At about two metres up, the open end of a bicycle stand's 45 mm aluminium pole needs a closure that hides the sawn edge and stays in without tools or glue. Inside the pole, four ribs end on a 26.6 mm circle, each split by a 2.6 mm gap; a clamp with half-round seats for the 45 mm pole must still slide up and off over the closure. It carries no load, lives indoors, and is needed 20,000 times a year.

The ribs offer only narrow lips, so this piece must be soft enough to press in and grip them. I mould it in TPE.

The spigot is 12 mm long with two rings of barbs 27.2 mm across, which squeeze by 0.3 mm a side. Each barb has a 3 mm ramp for pushing in; the lower one has a square back edge, and the upper one runs into the head. The spigot is hollow, with a wall of 1.6 to 1.8 mm behind the barbs, so that it can give; a solid one would be much stiffer to press in.

The head is 3 mm thick and 44.5 mm across. It covers the pole's wall but stays 0.25 mm inside its face all round, so the clamp slides off over it. Its top edge has a 2 mm radius.

The model, in CadQuery:

```python
"""Top cap."""

import cadquery as cq

PLUG_HEAD = 3
PLUG_L, PLUG_WALL, PLUG_BARBS, PLUG_SQUEEZE = 12, 1.6, (6, 0), 0.6
TOP_CAP_D = 44.5  # lets the upper cradle slide off
RIB_BORE = 26.6
head_d = TOP_CAP_D
bore = RIB_BORE

r, crest = bore / 2 - 0.3, (bore + PLUG_SQUEEZE) / 2
barbs = [point for z in PLUG_BARBS for point in ((r, -z - 6), (crest, -z - 3), (crest, -z))]

result = (
    cq.Workplane("XZ")
    .polyline([(0, 0), (r - PLUG_WALL - 0.2, 0), (r - PLUG_WALL, -PLUG_L), *barbs,
               (head_d / 2, 0), (head_d / 2 - 0.1, PLUG_HEAD), (0, PLUG_HEAD)])
    .close()
    .revolve(360, (0, 0, 0), (0, 1, 0))
    .edges(cq.selectors.RadiusNthSelector(0)).fillet(1)
    .edges(">Z").fillet(2)
)
```
